This is the fixed ring of a robot joint's reducer. It carries the turning output through a single row of rollers. Heights count from its rear seat.

- Rollers 5 mm across, crossed at ±45°, on a 70 mm circle at height 7. Each presses with up to 1,100 N.
- Inside it turns a ring of 69 mm diameter, with a sealing land from height 10.1 to 17.2. The seal is 69 × 78 × 5 mm.
- Behind it lies a gear's brim with a 72 mm spigot, 1.2 mm high. A 75 × 1.5 mm O-ring seals this seam.
- Twelve M3 customer bolts pass through on an 84 mm circle. Four M3 screws hold the brim on the same circle, 15° from a bolt.
- The customer's seat is 90 mm across, and the ring must be drawn out of it from the front.
- The turning side presses it sideways with up to 4,800 N, 19 mm in front of the rollers' circle, which also tilts it with up to 91 N·m.
- 12,000 a year.

The rollers need a hard track, while the threads should stay tough. So the ring is 100Cr6, forged, turned, drilled and tapped soft; then only the raceway is induction hardened, and the ring is ground.

The raceway is a 90° V with a small relief at its point for the grinding wheel. Between that relief and the bolt holes 1.5 mm of steel remains. The seal's bore opens from the front, with a 20° lead-in and a shoulder at height 12.2. The 70.5 mm bore clears the turning ring by 0.75 mm a side.

At the rear, a recess 1.5 mm deep centres the brim's spigot and leaves 0.3 mm beyond it, so the brim seats on its flat face. The O-ring groove is 1.15 mm deep and squeezes the cord by 23%. Two blind M3 threads in the front face, midway between bolts, take the pulling screws.

The part in CadQuery (millimetres):

```python
"""Outer ring. Its rear seat lies at z = 3, so z is the height from that seat plus 3; the front is up."""

import math
import cadquery as cq

BRIM_FACE = 3
RING_FACE = 20.5
EDGE = 0.5  # chamfer of the outside edges
LEAD = 0.3  # lead-in of pilots and bores
SINK = 0.2  # chamfer of the holes
M3 = (3, 0.5)
BOLT_HOLE = 3.5
DRILL_POINT = 140
OUTER_D, OUTER_PCD, OUTER_BOLTS = 90, 84, 12
JACK_HOLES, JACK_ANGLE = 2, 45
BRIM_SCREWS, BRIM_SCREW_ANGLE = 4, 15
JACK_DEPTH = 6
BRIM_TAP_DEPTH = 4
OUTER_BORE = 70.5
BRIM_PILOT_D, BRIM_PILOT_DEPTH = 72, 1.5
BRIM_ORING_D, BRIM_CORD = 75, 1.5
GROOVE_W, GROOVE_DEPTH = 2, 1.15  # squeezes the cord by 23%
GROOVE_PCD = BRIM_ORING_D + BRIM_CORD
SEAL_OD = 78
SEAL_SEAT, SEAT_FILLET = 15.2, 0.5
SEAL_LEAD = (0.4, 1.1)  # of the bore, across and along: 20 degrees
RACE_PCD, RACE_Z = 70, 10
ROLLER_D = 5
RACE_HALF = ROLLER_D / math.sqrt(2)  # from the rollers' circle to the point of a V groove; graded rollers leave no play
RELIEF_W, RELIEF_DEPTH = 0.8, 0.2  # run-out for the grinding wheel, beyond that point


def hole(diameter, depth, bottom=None, sink=SINK):
    """What a chamfered hole takes away, down from z = 0; its bottom is flat, unless other corners are given for it."""
    r = diameter / 2
    points = [(0, 0), (r + sink, 0), (r, -sink), (r, -depth), *(bottom or [(0, -depth)])]
    return cq.Workplane("XZ").polyline(points).close().revolve(360, (0, 0, 0), (0, 1, 0))


def drill_point(diameter, depth):
    return 0, -depth - diameter / 2 / math.tan(math.radians(DRILL_POINT / 2))


def core_depth(thread, depth):
    """A blind thread is drilled three pitches deeper than it is tapped."""
    return depth + 3 * thread[1]


def tapped_hole(thread, depth):
    core, drilled = thread[0] - thread[1], core_depth(thread, depth)
    return hole(thread[0], depth, [(core / 2, -depth), (core / 2, -drilled), drill_point(core, drilled)])


def vee(side):
    """Corners of the V groove's half section, outside (1) or inside (-1) the rollers' circle, with its relief."""
    point = RACE_PCD / 2 + side * RACE_HALF
    flank = [(RACE_PCD / 2, RACE_HALF), (point - side * RELIEF_W / 2, RELIEF_W / 2), (point + side * RELIEF_DEPTH, RELIEF_W / 2)]
    return [(r, RACE_Z + z) for r, z in flank] + [(r, RACE_Z - z) for r, z in reversed(flank)]


def on_circle(tool, z, count, angle=0):
    """Copies of a tool around the bolt circle, at height z."""
    return (
        cq.Workplane("XY", origin=(0, 0, z))
        .polarArray(OUTER_PCD / 2, angle, 360, count)
        .eachpoint(lambda loc: tool.val().moved(loc), True)
    )


rim, pilot, seal, bore = OUTER_D / 2, BRIM_PILOT_D / 2, SEAL_OD / 2, OUTER_BORE / 2
floor = BRIM_FACE + BRIM_PILOT_DEPTH
ring = (
    cq.Workplane("XZ")
    .moveTo(pilot + LEAD, BRIM_FACE)
    .lineTo(rim - EDGE, BRIM_FACE)
    .lineTo(rim, BRIM_FACE + EDGE)
    .lineTo(rim, RING_FACE - EDGE)
    .lineTo(rim - EDGE, RING_FACE)
    .lineTo(seal + SEAL_LEAD[0], RING_FACE)
    .lineTo(seal, RING_FACE - SEAL_LEAD[1])
    .lineTo(seal, SEAL_SEAT + SEAT_FILLET)
    .tangentArcPoint((-SEAT_FILLET, -SEAT_FILLET))
    .lineTo(bore + LEAD, SEAL_SEAT)
    .lineTo(bore, SEAL_SEAT - LEAD)
    .lineTo(bore, floor)
    .lineTo(pilot, floor)
    .lineTo(pilot, BRIM_FACE + LEAD)
    .close()
    .revolve(360, (0, 0, 0), (0, 1, 0))
)

race = cq.Workplane("XZ").polyline(vee(1)).close().revolve(360, (0, 0, 0), (0, 1, 0))
groove = (
    cq.Workplane("XZ")
    .moveTo(GROOVE_PCD / 2, BRIM_FACE + GROOVE_DEPTH / 2)
    .rect(GROOVE_W, GROOVE_DEPTH)
    .revolve(360, (-GROOVE_PCD / 2, 0, 0), (-GROOVE_PCD / 2, 1, 0))
    if False
    else cq.Workplane("XY", origin=(0, 0, BRIM_FACE))
    .circle(GROOVE_PCD / 2 + GROOVE_W / 2)
    .circle(GROOVE_PCD / 2 - GROOVE_W / 2)
    .extrude(GROOVE_DEPTH)
) if False else (
    cq.Workplane("XY", origin=(0, 0, BRIM_FACE))
    .circle((GROOVE_PCD + GROOVE_W) / 2 + GROOVE_W / 2 - GROOVE_W / 2)
    .circle(GROOVE_PCD / 2 - GROOVE_W / 2)
    .extrude(GROOVE_DEPTH)
)
ring = ring.cut(race).cut(groove)

# bolt holes, chamfered at both ends
thickness = RING_FACE - BRIM_FACE
bolt_hole = hole(BOLT_HOLE, thickness - SINK, [(BOLT_HOLE / 2 + SINK, -thickness), (0, -thickness)])
ring = ring.cut(on_circle(bolt_hole, RING_FACE, OUTER_BOLTS))

ring = ring.cut(on_circle(tapped_hole(M3, JACK_DEPTH), RING_FACE, JACK_HOLES, JACK_ANGLE))
brim_hole = tapped_hole(M3, BRIM_TAP_DEPTH).rotate((0, 0, 0), (1, 0, 0), 180)
ring = ring.cut(on_circle(brim_hole, BRIM_FACE, BRIM_SCREWS, BRIM_SCREW_ANGLE))

result = ring
```
